- Two of these rings pull a glass ball joint together, one behind each glass end. The joint hangs a drain valve under a 20 L receiver.
- Datum: the ring's face toward the joint. The two rings' faces stand 28 mm apart.
- Each glass end is 39 mm across at its lip and narrows behind it to a 28 mm tube. The ring is fitted after the glass is finished.
- Two half inserts lie between ring and glass. Together they form a cone, 44.2 mm across at the datum and 40.6 mm across 6 mm behind it.
- The ring must slide back 6.2 mm while the inserts go in. Behind the upper ring, the flask begins 30 mm from the datum.
- Three M5 x 55 bolts, evenly spaced on a 66 mm circle, with wing nuts 6.5 mm high at the hub. Fingers tighten each to about 700 N.
- Splashes of water and ethanol, 5 to 80 °C.
- Yearly need: 1,000.

Three bolts at 700 N pull on ears that stand clear of the glass, and the conical inserts try to burst the ring. Both call for a tough metal, and 304 also stands the wet. Investment casting forms the ears, bolt holes and tapered bore together, with 1° of draft on the outside so that the wax leaves its die.

The ring is whole, with no joint to spread. Its smallest bore is 40.2 mm, so it passes over the 39 mm glass lip with 0.6 mm to spare all round. The inserts then keep it from coming back.

The bore's last 6 mm match the inserts' cone. Without friction, the wedging puts 2,100 / (2π × 0.3) = 1,100 N of tension in the ring. On about 32 mm² that is 35 MPa.

The ears are 12 mm wide and 5 mm thick, on a disc 50 mm across and 8 mm high. With the bolt 8 mm outside the disc, bending gives 700 × 8 / (12 × 5²/6) = 112 MPa, below the steel's yield. A 2.5 mm fillet eases each ear into the disc.

The model, in FreeCAD:

```python
"""Clamp ring. Its back is z = 0; the face toward the joint, the datum, is z = 8."""

from math import radians, tan

import FreeCAD as App
import Part
from FreeCAD import Vector

DRAFT = 1
M5_CLEAR = 5.5
FLARE_R = 19.5
INSERT_H = 6
CLAMP_R = 25
CLAMP_H = 8
CLAMP_EAR = 5
CLAMP_BOLT_R = 33


def cored(d, height):
    """A bolt hole with draft, narrowest at z = 0."""
    return Part.makeCone(d / 2, d / 2 + height * tan(radians(DRAFT)), height)


CLAMP_BORE = [(FLARE_R + 0.6, 0), (FLARE_R + 0.8, CLAMP_H - INSERT_H), (FLARE_R + 2.6, CLAMP_H)]


def slot(x1, x2, r, z):
    """A slot outline along x, with end centres at x1 and x2."""
    a, b = Vector(x1, -r, z), Vector(x2, -r, z)
    c, d = Vector(x2, r, z), Vector(x1, r, z)
    return Part.Wire([
        Part.LineSegment(a, b).toShape(),
        Part.Arc(b, Vector(x2 + r, 0, z), c).toShape(),
        Part.LineSegment(c, d).toShape(),
        Part.Arc(d, Vector(x1 - r, 0, z), a).toShape(),
    ])


def eared(radius, height, bolt_r, ear_h, hole):
    """A disc with three bolt ears, drafted from z = 0."""
    origin, axis = Vector(0, 0, 0), Vector(0, 0, 1)
    angles = (0, 120, 240)

    ear = Part.makeLoft([
        slot(bolt_r - 12, bolt_r, 6, 0),
        slot(bolt_r - 12, bolt_r, 6 - ear_h * tan(radians(DRAFT)), ear_h),
    ], True, True)
    disc = Part.makeCone(radius, radius - height * tan(radians(DRAFT)), height)
    disc.rotate(origin, axis, 60)  # seam between two ears
    body = disc.multiFuse([ear.rotated(origin, axis, a) for a in angles]).removeSplitter()

    # a low ear thickens toward the disc
    roots = [
        e for e in body.Edges
        if abs(e.CenterOfMass.z - ear_h) < 0.1
        and e.CenterOfMass.distanceToPoint(Vector(0, 0, ear_h)) < radius
    ]
    body = body.makeFillet(2.5, roots)

    bolt = cored(hole, height).translated(Vector(bolt_r, 0, 0))
    for a in angles:
        body = body.cut(bolt.rotated(origin, axis, a))
    return body


part = eared(CLAMP_R, CLAMP_H, CLAMP_BOLT_R, CLAMP_EAR, M5_CLEAR)
part = part.rotated(Vector(0, 0, 0), Vector(1, 0, 0), 180).translated(Vector(0, 0, CLAMP_H))
for (r1, z1), (r2, z2) in zip(CLAMP_BORE, CLAMP_BORE[1:]):
    part = part.cut(Part.makeCone(r1, r2, z2 - z1, Vector(0, 0, z1)))

result = part
Part.show(result)
```
